Job: hold the bearings in which a rover's camera mast turns, and keep sand out of them. Heights are from the top face of the flange of the mast's foot.

The foot has a flange 58 mm across, four M3 threads on a 48 circle, and a 31.94 spigot that rises 4 mm. A wave spring on it pushes the bearings up with 80 N. These are two, 20 x 32 x 7, at 6 to 13 and 19 to 26, with one spacer between their outer rings and one between their inner rings. The turning spindle is 23.7 across from 26 to 37.5 and carries an O-ring, 21.5 x 1.5, at 35.3. Above 37.5 it widens to 30. The room under the O-ring is to be filled with grease from outside.

A push of 35 N, 431 mm up, can come from any side. Dust, showers, slow turning. Two a year.

The push gives 35 x 0.415 = 14.5 N m at the bearings. They are 13 mm apart, so each presses on the sleeve with 1.1 kN. One bore of 31.98, made in a single pass, holds both in line with a light press and centres the sleeve on the foot's spigot as well.

The bore ends in a shoulder at 26, against which the upper bearing is pressed home. The spacers and the lower bearing follow. The spring's 80 N would not move the pressed rings; it only backs them. Just above 26 a relief 28 across keeps the shoulder off the turning inner ring. Then the neck narrows to 24 for the O-ring and ends at 37, half a millimetre under the spindle's wide part.

The outside is 38, a 3 mm wall round the bearings, over a flange of 58 x 3 with four clearance holes. Four M5 ports at 31 let grease into the neck. Turned 6061 is light and stiff enough.

The part in CadQuery (millimetres):

```python
"""Pan sleeve. Heights are the rover's: the top face of the foot's flange lies at z = 260."""

import cadquery as cq

LEAD = 0.3  # lead-in chamfer of seats and shaft ends
TIGHT = 0.02  # a seat is so much under a bearing or a dowel that is pressed in
CLEAR = {2: 2.4, 2.5: 2.9, 3: 3.4, 4: 4.5}
PAN_BEARING = (20, 32, 7)
FLANGE_D = 58
FLANGE_Z = 260
SLEEVE_FLANGE_T = 3
FLANGE_SCREW_R = 24
PAN_ROOM_D = 28
PAN_BEARING_Z = (266, 279)
SLEEVE_D = 38
SLEEVE_TOP = 297
SLEEVE_PLUG_Z = 291
PAN_NECK_D = 24
PAN_SHOULDER = PAN_BEARING_Z[1] + PAN_BEARING[2]


def cylinder(d, bottom, top):
    return cq.Workplane("XY", origin=(0, 0, bottom)).circle(d / 2).extrude(top - bottom)


flange = cylinder(FLANGE_D, FLANGE_Z, FLANGE_Z + SLEEVE_FLANGE_T).faces(">Z").edges().chamfer(LEAD)

sleeve = (
    flange.union(cylinder(SLEEVE_D, FLANGE_Z, SLEEVE_TOP))
    .cut(cylinder(PAN_BEARING[1] - TIGHT, FLANGE_Z, PAN_SHOULDER))
    .cut(cylinder(PAN_ROOM_D, FLANGE_Z, PAN_SHOULDER + 0.5))
    .cut(cylinder(PAN_NECK_D, FLANGE_Z, SLEEVE_TOP))
)
sleeve = sleeve.faces("<Z").edges(cq.selectors.RadiusNthSelector(0)).chamfer(LEAD)
sleeve = sleeve.faces(">Z").edges().chamfer(0.5)

flange_screws = (
    cq.Workplane("XY", origin=(0, 0, FLANGE_Z))
    .polarArray(FLANGE_SCREW_R, 0, 360, 4)
    .circle(CLEAR[3] / 2)
    .extrude(SLEEVE_FLANGE_T)
)
sleeve = sleeve.cut(flange_screws)

# grease ports of the room under the seal
for out in ((1, 1, 0), (-1, 1, 0)):
    across = cq.Plane(origin=(0, 0, SLEEVE_PLUG_Z), xDir=(0, 0, 1), normal=out)
    sleeve = sleeve.cut(cq.Workplane(across).circle(5 / 2).extrude(SLEEVE_D, both=True))

result = sleeve
```
